Join a valve's threaded stem to its flat gate. The joint must push, pull and keep the stem from turning.

The datum is the gate's top edge, on the stem's axis. The gate is 6 mm thick and has two 8.5 mm holes, 20 mm apart and 12 mm below the edge, for M8 × 30 bolts with lock nuts. The stem ends in a 19 mm shoulder with a spigot, 14 mm across and 7 mm long.

With the valve shut, the gland below is 28 mm under the datum, and the stem nut's underside (27 mm bore, 46 mm outside) is 85 mm above it. After 77 mm of lift this part must meet that underside and stop the travel.

Thrust reaches 9 kN in both directions, with up to 37 N m at the handwheel. It gets splashed and hosed. 1,500 a year.

The stop fixes the head: 85 less 77 leaves 8 mm above the gate. Below it, a fork 24 mm deep straddles the plate and stays 4 mm clear of the gland.

The gate's edge bears on the slot's floor, so closing thrust does not pass through the bolts. They carry only the pull, in double shear: 9,000 N over four sections of 36.6 mm² is 61 MPa.

The fork is 42 mm wide and 16 mm thick. A 6.1 mm slot leaves two cheeks of almost 5 mm, and the close fit on the plate holds the stem against turning. A 28 mm round boss widens the head under the stem. Its 14.4 mm bore centres the spigot, and a weld round the shoulder joins the two.

I use 304 for the wet surroundings and for welding. The clip is investment cast with solid cheeks, then slit and drilled, so the holes line up through both.

CAD program (OpenSCAD, mm):

```openscad
// Clip.

$fn = 96;

GATE_T = 6;
// two M8 bolts through clip and gate
CLIP_HOLES = 20;
CLIP_HOLE_Z = 12;
CLIP_HOLE = 8.5;
SPIGOT_D = 14;
SPIGOT_PLAY = 0.4;
CLIP_X = 21;
CLIP_Y = 8;
CLIP_HEAD = 8;
CLIP_L = 24;
CLIP_BOSS_R = 14;
CLIP_SLOT = GATE_T + 0.1;
eps = 0.001;

module side() {
    rotate([90, 0, 0])
        linear_extrude(2 * CLIP_Y, center = true)
            offset(r = 4) offset(delta = -4)
                translate([-CLIP_X, -CLIP_L])
                    square([2 * CLIP_X, CLIP_L + CLIP_HEAD]);
}

module boss() {
    rotate_extrude()
        polygon([
            [0, -4],
            [CLIP_Y - 1, -4],
            [CLIP_BOSS_R, 3],
            [CLIP_BOSS_R, CLIP_HEAD],
            [0, CLIP_HEAD]
        ]);
}

module spigot() {
    translate([0, 0, -eps])
        cylinder(d = SPIGOT_D + SPIGOT_PLAY, h = CLIP_HEAD + 2 * eps);
}

// The origin is on the gate's top edge.
module clip_casting() {
    difference() {
        union() {
            side();
            boss();
        }
        spigot();
    }
}

module slot() {
    translate([-1.5 * CLIP_X, -CLIP_SLOT / 2, -CLIP_L - eps])
        cube([3 * CLIP_X, CLIP_SLOT, CLIP_L + eps]);
}

module holes() {
    for (x = [-CLIP_HOLES / 2, CLIP_HOLES / 2])
        translate([x, 0, -CLIP_HOLE_Z])
            rotate([90, 0, 0])
                cylinder(d = CLIP_HOLE, h = 4 * CLIP_Y, center = true);
}

difference() {
    clip_casting();
    slot();
    holes();
}
```
